Design the standing stage of a robot's lifting column. All heights are from its lower end, which is bolted to a floor plate.

- Inside it slides a 116 mm square stage with flats 96 mm wide. That stage's lower end rises to 570 mm. Its top plate comes down to 947 mm.
- Sixteen round pads, 22 mm across and 4 mm thick, guide it in two rows. Each is set by an M10 × 1 screw through your wall and needs a 5 mm gap.
- A 6 mm wiper lies on the upper end under M8 screws with 4.4 mm heads. At least 25 mm must stay free above them.
- A round connector, 23.5 mm across, with four M3 screws on a 28.3 mm square sits at 40 mm.
- A cable-chain stay on the same face needs M4 threads at 743 and 758 mm, 28 and 43 mm left of centre as seen from outside.
- The robot tilts the column with up to 433 N m, and its base joint twists it about its length with up to as much. Only the pads hold it against the twist.

Yearly need: 1,000.

The inner stage plus a 5 mm gap and a 5 mm wall each side gives a 136 mm square. Five millimetres also gives the adjusters' M10 × 1 thread about four turns of hold. One extruded section in 6063 provides the walls and the four corner ports, which are tapped M8 at both ends for floor plate and wiper.

A length of 910 mm leaves 947 − 910 − 6 − 4.4 = 26.6 mm for fingers.

The pad rows go as far apart as full lift allows. The upper one is 18 mm below the top end. The lower one, at 588 mm, is 18 mm above the inner stage's raised end. They are 304 mm apart, so 433 N m of tilt loads each pad with 712 N. The holes lie 37 mm either side of centre, which puts a pad's edge at the end of the inner stage's flat.

Twist bears on one pad of each pair: 433 N m on eight pads at 37 mm is 1,463 N each. With full tilt as well, one pad carries 2,175 N. So near the stiff corner, that bends the wall with about 2,175 / π = 692 N mm per millimetre of its length, or 166 N/mm² in 5 mm. 6063 in temper T6 yields at 170 N/mm², which leaves almost nothing to spare. The first column must take both torques at once, without a lasting bulge at the pads, before more are made.

Pads, connector and stay need only drilling and tapping from outside. The section is anodised.

CAD program (build123d, mm):

```python
"""Outer stage."""

import math
from dataclasses import dataclass
from build123d import *

STANDS, HANGS = (Align.CENTER, Align.CENTER, Align.MIN), (Align.CENTER, Align.CENTER, Align.MAX)
STROKE = 500
RAISED = 85
G18, G14 = 9.728, 13.157  # ISO 228 pipe threads G1/8 and G1/4
PITCH = {2: 0.4, 2.5: 0.45, 3: 0.5, 4: 0.7, 5: 0.8, 6: 1, 8: 1.25, 10: 1.5, G18: 0.907, G14: 1.337}
SOCKET_D = 24
SOCKET_PITCH = 28.3
BASE_Z = 1086
ADAPTER_PLATE_T = 20
TOP_PLATE_T = 14
INNER_L = 877
OUTER, OUTER_WALL, OUTER_CORNER, OUTER_PORTS, OUTER_L = 136, 5, 9, 118, 910
FLOOR_PLATE_T = 20
INNER_Z = BASE_Z - ADAPTER_PLATE_T - TOP_PLATE_T - INNER_L
STAGE_LINES = 20
PAD_X = 37
PAD_END = 18
ADJUSTER = (10, 1)
PAD_ROWS = (INNER_Z + STROKE - RAISED + PAD_END - FLOOR_PLATE_T, OUTER_L - PAD_END)  # both in the outer stage, 304 apart at any lift
LIFT_SOCKET_Z = 40
CHAIN_PITCH = 30
CHAIN_H = 22
CHAIN_AT = (278, -40, 68)  # the moving end's pivot, from the robot's foot
CHAIN_BENDS = [angle for count, angle in ((4, 0.5), (4, 0), (1, 8), (16, 10.5), (4, 0), (4, 0.5)) for _ in range(count)]  # at each pivot
STAY_T = 4
STAY_LEG = 50
STAY_SCREWS = 15


def sin(degrees):
    return math.sin(math.radians(degrees))


def cos(degrees):
    return math.cos(math.radians(degrees))


def polar(r, angle):
    return r * cos(angle), r * sin(angle)


def circle(d, count, first=0):
    return [polar(d / 2, first + k * 360 / count) for k in range(count)]


def square(side):
    return [(x * side / 2, y * side / 2) for x, y in ((1, 1), (-1, 1), (-1, -1), (1, -1))]


def above(z):
    return Plane.XY.offset(z)


def below(z):
    """The face that looks down; its points are given as seen from above."""
    return Plane((0, 0, z), x_dir=(1, 0, 0), z_dir=(0, 0, -1))


@dataclass
class Holes:
    """Like holes in one face. A tapped hole's depth is that of its thread."""
    name: str
    face: Plane
    points: list
    d: float
    depth: float
    kind: str = "drilled"  # or tapped, reamed, bored
    through: bool = False
    counterbore: tuple = None
    countersink: float = 0
    fine: float = 0

    pitch = property(lambda h: h.fine or PITCH[h.d])
    core = property(lambda h: round(h.d - h.pitch + 0.001, 1 if h.d > 3 else 2) if h.kind == "tapped" else h.d)
    drilled = property(lambda h: h.depth + (1.5 * h.pitch + 0.1 if h.kind == "tapped" and not h.through else 0))
    places = property(lambda h: [h.face.location * Pos(x, -y if h.face.z_dir.Z < -0.5 else y) for x, y in h.points])


def drill(*groups):
    for holes in groups:
        with Locations(*holes.places):
            Cylinder(holes.d / 2, holes.depth, align=HANGS, mode=Mode.SUBTRACT)
            if holes.drilled > holes.depth:
                Cylinder(holes.core / 2, holes.drilled, align=HANGS, mode=Mode.SUBTRACT)
            if holes.countersink:
                Cone(holes.d / 2, holes.countersink / 2, (holes.countersink - holes.d) / 2, align=HANGS, mode=Mode.SUBTRACT)
            if holes.counterbore:
                with Locations((0, 0, -holes.counterbore[1])):
                    Cylinder(holes.counterbore[0] / 2, holes.counterbore[1] + 3, align=STANDS, mode=Mode.SUBTRACT)


def rotated(points, angle):
    return [(x * cos(angle) - y * sin(angle), x * sin(angle) + y * cos(angle)) for x, y in points]


def shifted(points, *origins):
    return [(x + u, y + v) for u, v in origins for x, y in points]


def octagon(side, corner):
    return [p for k in range(4) for p in rotated([(side / 2, corner - side / 2), (side / 2, side / 2 - corner)], 90 * k)]


def hollow_corner(side, wall, ports):
    return side - 2 * wall - ports + 9


def stage_section(side, wall, corner, ports):
    """Square extrusion with a line on each face and a screw port in each corner."""
    with BuildSketch() as sketch:
        Polygon(*octagon(side, corner), align=None)
        with BuildSketch(mode=Mode.SUBTRACT) as hollow:
            Polygon(*octagon(side - 2 * wall, hollow_corner(side, wall, ports)), align=None)
            fillet(hollow.vertices(), 2)
        with Locations(*[p for angle in (0, 180) for p in rotated([(-side / 2, STAGE_LINES), (STAGE_LINES, -side / 2)], angle)]):
            Circle(1, mode=Mode.SUBTRACT)
        with Locations(*square(ports)):
            Circle(3.4, mode=Mode.SUBTRACT)
    return sketch.sketch


OUTER_STAGE = (OUTER, OUTER_WALL, OUTER_CORNER, OUTER_PORTS)


def pad_faces(side, z):
    return [Plane((*polar(side / 2, angle), z), x_dir=(*polar(1, angle + 90), 0), z_dir=(*polar(1, angle), 0)) for angle in (0, 90, 180, 270)]


def end_holes(ports, length):
    return [Holes("end screws", face, square(ports), 8, 22, "tapped") for face in (below(0), above(length))]


def outer_stage_holes():
    side = pad_faces(OUTER, LIFT_SOCKET_Z)[0]
    stay = Holes("chain stay", pad_faces(OUTER, STAY.position.Z + STAY_FACE.origin.Z - FLOOR_PLATE_T)[0], shifted(STAY_POINTS, (CHAIN_AT[1], 0)), 4, OUTER_WALL, "tapped", True)
    return (stay, Holes("socket", side, [(0, 0)], SOCKET_D, OUTER_WALL + 6, through=True), Holes("socket screws", side, square(SOCKET_PITCH), 3, OUTER_WALL, "tapped", True), *end_holes(OUTER_PORTS, OUTER_L),
            *[Holes("pad adjusters", face, circle(2 * PAD_X, 2), ADJUSTER[0], OUTER_WALL, "tapped", True, fine=ADJUSTER[1]) for z in PAD_ROWS for face in pad_faces(OUTER, z)])


def chain_frames():
    """Of each link, and last of the fixed end."""
    frames = [MOVING_END * Rot(0, CHAIN_BENDS[0], 0)]
    for angle in CHAIN_BENDS[1:]:
        frames.append(frames[-1] * Pos(CHAIN_PITCH, 0) * Rot(0, angle, 0))
    return frames


MOVING_END = Pos(0, 0, BASE_Z) * Pos(*CHAIN_AT)
*LINKS, FIXED_END = chain_frames()
STAY = Pos(OUTER / 2, CHAIN_AT[1], FIXED_END.position.Z - CHAIN_H / 2)
STAY_FACE = Plane((STAY_T, 0, STAY_SCREWS / 2 + 10 - STAY_LEG), x_dir=(0, 1, 0), z_dir=(1, 0, 0))
STAY_POINTS = shifted(square(STAY_SCREWS), (4.5, 0))
sizes = OUTER_STAGE
length = OUTER_L
holes = outer_stage_holes()

with BuildPart() as part:
    extrude(stage_section(*sizes), length)
    drill(*holes)

result = part.part
```
